- Part of a planer's head lock: passes the push of one slider to two blocks that clamp on columns.
- Datum: head's centre at the cutting plane; x across, y along the feed, z up.
- Slider: top face at z 164, M5 threads at (−195, 19.5) and (−195, 40.5). It moves 2.5 mm toward −x with about 570 N.
- Blocks: top faces at z 139, M5 threads at (−196, ±102).
- Columns: 20 mm in diameter at (−220, ±102). A 14 mm leadscrew stands at (−220, 0). Neither may be touched.
- A channel crosses below, from y 10 to 50, its edges up to z 157.
- Some spring is welcome; it keeps the clamp tight.
- Workshop air, 4,000 a year.

The slider's seat is 25 mm higher than the blocks', with a channel between. One strip of sheet steel bridges this: flat over the slider, then sloping down to a block at each end. Its middle passes 7 mm above the channel's edges.

The blocks share the push by their distances from the slider, 132 and 72 mm. The front one gets 570 × 72 / 204 = 201 N. Beside the leadscrew the strip narrows to 26 mm, and there 201 N × 115 mm / 451 mm³ = 51 MPa of bending in its plane. Steel S355, 4 mm thick, takes that and stays elastic.

The notches leave 4 mm to the columns and 6 mm to the leadscrew, more than the 2.5 mm of travel. A bead, 50 × 12 mm and 2 mm high, stiffens the longer front slope.

The blank is laser cut and formed with its bead in one stroke. Trimming and piercing follow, so the holes match the threads. Zinc keeps off rust.

The part in CadQuery (millimetres):

```python
"""Left lock bracket."""

import math
import cadquery as cq

COLUMN_Y = 102
LOCK_Y = 30
SLIDER_TOP = 164
LOCK_ARM = 139
LOCK_T = 4
LOCK_SCREW_X = 195
SLIDER_SCREW = 10.5
SIDES = (-1, 1)


def tan(degrees):
    return math.tan(math.radians(degrees))


def pad(plane, points, z0, z1):
    """An outline through corners (x, y, radius), extruded from z0 to z1."""
    base = cq.Workplane(plane).workplane(offset=z0)
    body = base.polyline([(x, y) for x, y, r in points]).close().extrude(z1 - z0)
    for x, y, r in points:
        if r:
            middle = base.plane.toWorldCoords((x, y, (z1 - z0) / 2)).toTuple()
            body = body.edges(cq.selectors.NearestToPointSelector(middle)).fillet(r)
    return body


def folded(line, t, r):
    """The section of a sheet, t thick, bent along a centre line with inside radius r."""
    at, left, right = [cq.Vector(*p) for p in line], [], []
    ways = [(b - a).normalized() for a, b in zip(at, at[1:])]
    for p, u, v in zip(at, ways[:1] + ways, ways + ways[-1:]):
        n, turn = cq.Vector(-u.y - v.y, u.x + v.x) * (t / 2 / (1 + u.dot(v))), u.cross(v).z
        radii = (0, 0) if abs(turn) < 1e-9 else (r, r + t) if turn > 0 else (r + t, r)
        left.append((p.x + n.x, p.y + n.y, radii[0]))
        right.append((p.x - n.x, p.y - n.y, radii[1]))
    return left + right[::-1]


JAW_X = 196
ARM_SLOPE = [(-130, LOCK_ARM + LOCK_T / 2), (-80, LOCK_ARM + LOCK_T / 2), (-17, SLIDER_TOP + LOCK_T / 2)]
BEAD = (50, 12, 2)  # length, width and height of the front arm's bead


def bead(plane, top, grow=0):
    """The bead's sloping block, its top face moved outward by grow."""
    length, width, high = BEAD
    sections = []
    for z, g in [(top - high, grow + high * tan(60)), (top, grow)]:
        section = cq.Sketch().rect(length + 2 * g, width + 2 * g).vertices().fillet(2 + g)
        sections.append(section.moved(cq.Location((0, 0, z))))
    return cq.Workplane(plane).placeSketch(*sections).loft(ruled=True)


def lock_bracket_sheet(side):
    """The bracket as formed, before it is trimmed."""
    (y0, z0), (y1, z1) = ARM_SLOPE[1:]
    high = BEAD[2]
    slope = cq.Plane(
        origin=(side * 202, (y0 + y1) / 2, (z0 + z1) / 2),
        xDir=(0, y1 - y0, z1 - z0),
        normal=(0, z0 - z1, y1 - y0),
    )
    section = folded([*ARM_SLOPE, (57, z1), (86, z0), (130, z0)], LOCK_T, 2 * LOCK_T)
    return (
        pad("YZ", section, side * 165, side * 240)
        .union(bead(slope, LOCK_T / 2 + high))
        .cut(bead(slope, high - LOCK_T / 2, -LOCK_T * tan(15)))
    )


side = -1

plan = [(181, -112, 3), (206, -112, 3), (206, -88, 2), (222, -88, 3), (222, -13, 1.5), (207, -13, 3), (207, 13, 3), (222, 13, 3), (222, 50, 3), (206, 50, 2), (206, 112, 3), (181, 112, 3)]

screws = [(side * JAW_X, s * COLUMN_Y) for s in SIDES] + [(side * LOCK_SCREW_X, LOCK_Y + s * SLIDER_SCREW) for s in SIDES]
holes = cq.Workplane("XY", origin=(0, 0, 130)).pushPoints(screws).circle(5.5 / 2).extrude(45)

result = (
    lock_bracket_sheet(side)
    .intersect(pad("XY", [(side * x, y, r) for x, y, r in plan], 130, 175))
    .cut(holes)
)
```
